A V-belt drives the blade spindle of a mower. Design the driven pulley.

Datum: the top of the upper bearing's inner ring, on which the pulley rests. This ring is 40 mm across. The outer ring and the housing round it, 78 mm across, end level with it and don't turn.
- Drive: a pulley of 125 mm pitch diameter at 3,600 rpm, B section belt (pitch width 14 mm), its middle at 19 mm.
- The blade tips run at a radius of 400 mm and must stay below 96.5 m/s.
- Shaft: 28 mm, ending at 34 mm, with a key 8 × 7 × 25 and an M12 end bolt on a washer of 50 mm.
- Bolt heads stand up to 0.4 mm above the datum, 47 to 65 mm from the axis; they don't turn with the shaft.
- Peak torque is 61 N m. The spindle must stop quickly.
- Dusty and damp, under a cover.
- 300 a year.

Tip speed fixes the size. 96.5 m/s at 400 mm is 2,304 rpm, which asks a pitch diameter of at least 125 × 3,600/2,304 = 195 mm. I take 200, for 2,250 rpm.

A solid disc of this size weighs about 1.9 kg in aluminium and 5.6 kg in steel. The lighter one stores less energy to brake, so it is 6061-T6. The key presses on the hub with 61/0.014/(17 × 2.8) = 92 N/mm², which this alloy bears.

The rim is 24 mm wide round the belt's middle. Its underside starts at 7 mm, clear of the bolt heads. The hub stands on a foot of 39 mm, so that it touches only the inner ring. The hub reaches 36 mm, 2 mm past the shaft's end, so that the washer clamps the pulley and not the shaft. The groove has 38 degrees, as ISO 4183 asks at this diameter. Bore and groove are turned in one chucking to run true; then the keyway is broached.

The model, in build123d:

```python
"""Spindle pulley. z is the height above the ground; the brief's datum lies at z = 296."""

import math
from build123d import *

def tan(degrees):
    return math.tan(math.radians(degrees))


SPINDLE_KEY = (8, 7, 25)
HOUSING_TOP = 296
PULLEY_SEAT = 28
PULLEY_TOP = 332
B_BELT = (14, 11, 4.2, 190)
SPINDLE_PULLEY = 200
BLADE_BELT_Z = 315
PEDESTAL_TOP = 377
SLIDE_T = 10
MOUNT_Z = PEDESTAL_TOP + SLIDE_T


def rounded(points, radii, close):
    """Edges through points, each corner rounded by its radius, or chamfered if that is negative."""
    points, runs = [Vector(p) for p in points], []
    for k, (p, r) in enumerate(zip(points, radii)):
        if not r or not close and k in (0, len(points) - 1):
            runs.append([p])
            continue
        a, b = (points[k - 1] - p).normalized(), (points[(k + 1) % len(points)] - p).normalized()
        half = math.radians(a.get_angle(b)) / 2
        reach = -r if r < 0 else r / math.tan(half)
        crown = [p + (a + b).normalized() * (r / math.sin(half) - r)] if r > 0 else []
        runs.append([p + a * reach, *crown, p + b * reach])
    edges = []
    for k, run in enumerate(runs):
        if len(run) > 1:
            edges.append(Edge.make_three_point_arc(*run) if len(run) == 3 else Edge.make_line(*run))
        after = runs[(k + 1) % len(runs)][0]
        if (close or k < len(runs) - 1) and (after - run[-1]).length > 1e-6:
            edges.append(Edge.make_line(run[-1], after))
    return edges


def outline(*corners):
    """A face with corners (x, y) or (x, y, radius)."""
    face = Face(Wire(rounded([c[:2] for c in corners], [c[2] if len(c) > 2 else 0 for c in corners], True)))
    return face if face.normal_at().Z > 0 else -face


def block(x, y, z, mode=Mode.ADD):
    """A box between two values on each axis, on the open part."""
    with Locations(tuple(sum(v) / 2 for v in (x, y, z))):
        Box(*[abs(b - a) for a, b in (x, y, z)], mode=mode)


def turned(profile):
    """A piece turned about z from corners (radius, z)."""
    with BuildPart() as piece:
        with BuildSketch(Plane.XZ):
            add(outline(*profile))
        revolve(axis=Axis.Z)
    return piece.part


def flank(pitch_diameter, belt):
    """The slope of a groove's side. ISO 4183: 34 degrees on small pulleys, 38 on large ones."""
    return tan(17 if pitch_diameter <= belt[3] else 19)


def groove(pitch_diameter, z, belt):
    """The corners of a V-belt groove, from below."""
    width, _, above, _ = belt
    side = [(pitch_diameter / 2 + out, width / 2 + out * flank(pitch_diameter, belt)) for out in (above, -11)]
    return [(r, z - half) for r, half in side] + [(r, z + half) for r, half in side[::-1]]


def keyway(shaft, key):
    """How far a hub's keyway reaches from the axis."""
    return round(shaft / 2 + 0.4 * key[1] + 0.3, 1)


RIM_R = SPINDLE_PULLEY / 2 + B_BELT[2]
SPINDLE_PULLEY_PROFILE = [(PULLEY_SEAT / 2, HOUSING_TOP, -0.8), (19.5, HOUSING_TOP), (19.5, HOUSING_TOP + 2), (28, BLADE_BELT_Z - 12), (RIM_R, BLADE_BELT_Z - 12, -0.8), *groove(SPINDLE_PULLEY, BLADE_BELT_Z, B_BELT),
                          (RIM_R, BLADE_BELT_Z + 12, -0.8), (28, BLADE_BELT_Z + 12, 2), (28, PULLEY_TOP, -1), (PULLEY_SEAT / 2, PULLEY_TOP, -0.8)]
profile = SPINDLE_PULLEY_PROFILE
shaft = PULLEY_SEAT
key = SPINDLE_KEY

with BuildPart() as pulley:
    add(turned(profile))
    block((0, keyway(shaft, key)), (-key[0] / 2, key[0] / 2), (0, MOUNT_Z), Mode.SUBTRACT)

result = pulley.part
```
